When a nail nipper is put away, this part ties its two handle ends together against a return spring that pushes them apart with about 3 N. Its own pivot pin is the datum. With the jaws shut, a catch pin in the other handle lies 24.9 mm straight inward. Both pins are 2 mm in diameter and cross slots 2.2 mm wide. The part swings backward onto the catch pin. Once locked, the pins may move at most 3 mm farther apart, and a knock must not free it, but a squeeze of the handles must. A 1 mm spring wire, running fore and aft, then has to swing it 28° forward. With the jaws shut, the wire slopes 12° inward toward its rear end, measured from square to the line between the pins. The wire's near face lies 1.55 mm outward of the datum when unflexed and can lift to 3.3 mm. The tool is steam sterilised; 20,000 are needed a year.

One flat thickness suits a 2.2 mm slot, so the latch is blanked from 2 mm stainless 420 strip and hardened. Its 2.1 mm pivot hole is too small for the shop's punches and is drilled.

The hook opens to the rear. Its rounded lip just clears the catch pin with the jaws shut. As the hand lets go, the pin sinks 1.3 mm into a pocket whose flank stands at 86° to the hook's swing, so a knock can't cam it out. A squeeze lifts the pin level with the lip again. A ramp on the finger leads the pin up to the lip if the fit is tight.

The hub has a flat 2 mm from the pivot, which lies square against the wire once the latch has swung 28° forward. Turned back as far as the catch pin, the hub's corner lifts the wire, which drives the freed latch forward to the flat again. That corner reaches about 3.1 mm, within the wire's 3.3 mm of room.

The part in FreeCAD (millimetres):

```python
"""Latch: origin on its own pivot pin, the catch pin on -y with the jaws shut.

JAW_PIVOT, SIDE_PIVOT and END_PIN are taken from the pivot that joins the two handles, with the jaws open.
"""

from math import asin, cos, degrees, radians, sin, tan
import FreeCAD as App
import Part
from FreeCAD import Vector


def turned(v, angle):
    """The vector turned about Z, in degrees."""
    c, s = cos(radians(angle)), sin(radians(angle))
    return Vector(v.x * c - v.y * s, v.x * s + v.y * c, 0)


JAW_PIVOT = Vector(30, 0, 0)
SIDE_PIVOT = Vector(14, 7.7, 0)
JAW_OPEN = 10  # degrees, each jaw
TAIL = turned(SIDE_PIVOT - JAW_PIVOT, -JAW_OPEN)  # side pivot of a shut jaw, from the jaw pivot
SWING = degrees(asin(TAIL.y / SIDE_PIVOT.Length) - asin(SIDE_PIVOT.y / SIDE_PIVOT.Length))  # each handle, open to shut
PIN_D = 2
END_PIN = Vector(-85.5, 30.3, 0)  # the latch's pivot; as the catch pin in the other handle
LATCH_T = 2
CAM_FLAT, CAM_HEEL, CAM_TOE, CAM_HEEL_R = 2, -2.7, 2.4, 0.5  # the wire on this flat of the hub swings the freed latch forward to where it hangs
LATCH_HOLE = PIN_D + 0.1
LATCH_REACH = 2 * turned(END_PIN, SWING).y
LATCH_POSE = 16
LATCH_BACK = [(-3.9, -7.5, 8), (-6.6, -12.2, 1), (-3.7, -18.5, 6)]
NOTCH = [(-3.3, 2.1, 0.5), (1, 0.8, 1)]  # the hook's rows are taken from the catch pin with the jaws shut
POCKET = [(1, -2.3, 1), (-1, -2.3, 1), (-1.1, -0.8, 0.4)]  # the return spring draws the pin in behind a lip, and only a squeeze lifts it out
FINGER = [(-2.9, -1.6, 0.5), (-1.7, -3.9, 2), (4.3, -3.9, 3)]  # its end is a ramp up to that lip
LATCH_FRONT = [(1.2, -18.5, 10), (0.2, -9.5, 20)]


def row(point, radius=0):
    return point.x, point.y, radius


def rounded_polyline(rows):
    """A closed outline through rows of x, y and corner radius."""
    points = [Vector(x, y, 0) for x, y, _ in rows]
    corners = []
    for i, (_, _, radius) in enumerate(rows):
        corner = points[i]
        back = (points[i - 1] - corner).normalize()
        ahead = (points[(i + 1) % len(points)] - corner).normalize()
        half = back.getAngle(ahead) / 2
        start = corner + back * (radius / tan(half))
        middle = corner + (back + ahead).normalize() * (radius / sin(half) - radius)
        end = corner + ahead * (radius / tan(half))
        corners.append((start, middle, end))
    edges = []
    for i, (start, middle, end) in enumerate(corners):
        edges.append(Part.Arc(start, middle, end).toShape())
        edges.append(Part.LineSegment(end, corners[(i + 1) % len(corners)][0]).toShape())
    return Part.Wire(edges)


def latch_outline():
    heel, toe = (turned(Vector(x, CAM_FLAT, 0), -LATCH_POSE) for x in (CAM_HEEL, CAM_TOE))
    hook = [(x, y - LATCH_REACH, radius) for x, y, radius in NOTCH + POCKET + FINGER]
    rows = [row(toe, CAM_FLAT), row(heel, CAM_HEEL_R), *LATCH_BACK, *hook, *LATCH_FRONT]
    return rounded_polyline(rows)


bottom = Vector(0, 0, -LATCH_T / 2)
latch = Part.Face(latch_outline()).extrude(Vector(0, 0, LATCH_T)).translated(bottom)
latch = latch.cut(Part.makeCylinder(LATCH_HOLE / 2, LATCH_T, bottom))

result = latch
Part.show(result)
```
